The aluminium head of a prosthetic knee has two flat faces underneath that show at the open back of the joint. Each needs a soft guard against knocks and scratches.

- The face is 14.8 mm wide and 18.9 mm long. Frame parts pass close to it as the knee bends, so the guard should stand only a little proud. The nearest is the edge of the block that stops the bend, 26.1 mm from the knee's axis. That axis lies 19.6 mm deep behind the face, 14.3 mm up from its lower end.
- An M3 hole, threaded 6 mm deep, lies in the middle of the width and 7 mm from the face's lower end. The guard is held there by a countersunk M3 x 8 screw with a 6.7 mm head.
- No metal may stand above the guard.
- It must be replaceable, and must survive sweat, rain and -10 to 60 °C.
- 8,000 a year.

A guard that takes knocks and is held by one screw wants a tough, soft plastic: TPU, injection moulded in a simple two-plate tool.

The screw sets the thickness. Its head sits 0.3 mm below the surface and its cone is about 1.8 mm deep; a 3 mm pad leaves 0.9 mm of straight hole beneath. The screw's tip then reaches 5.3 mm into the head, inside the 6 mm of thread.

In plan the pad is 14 x 17 mm, within the face on all sides. Its lower end is a half circle round the screw, so that end comes just to the face's edge. The other end is square and stops 1.9 mm short of the face's upper end. A 2 mm chamfer runs round the outer edge, where passing parts come nearest. The lower end sets its size: the pad's top edge there swings at √((19.6 + 3)² + (14.3 - 2)²) = 25.7 mm from the knee's axis, and clears the stop block by 0.4 mm. With a chamfer of only 0.7 mm it would swing at 26.3 mm, and strike the block by 0.2 mm at about 70° of bend. The 2 mm chamfer still leaves 1.6 mm of flat round the screw's head.

The part in CadQuery (millimetres):

```python
"""Belly pad. It lies on the head's face at z = 0, with the screw's axis through the origin and its round lower end toward +x."""

import cadquery as cq

BELLY_PAD_T, BELLY_PAD_W, BELLY_PAD_L = 3, 14, 17

pad = (
    cq.Workplane("XY")
    .moveTo(0, -BELLY_PAD_W / 2)
    .threePointArc((BELLY_PAD_W / 2, 0), (0, BELLY_PAD_W / 2))
    .lineTo(BELLY_PAD_W / 2 - BELLY_PAD_L, BELLY_PAD_W / 2)
    .lineTo(BELLY_PAD_W / 2 - BELLY_PAD_L, -BELLY_PAD_W / 2)
    .close()
    .extrude(BELLY_PAD_T)
    .faces(">Z")
    .edges()
    .chamfer(2)  # so that the lower end clears the stop block as the knee bends
)

# the screw's head sits 0.3 below the face
pad = pad.faces(">Z").workplane(origin=(0, 0, 0)).hole(6.72, 0.3)
pad = pad.faces(">Z").workplane(offset=-0.3, origin=(0, 0, 0)).cskHole(3.2, 6.72, 90)

result = pad
```
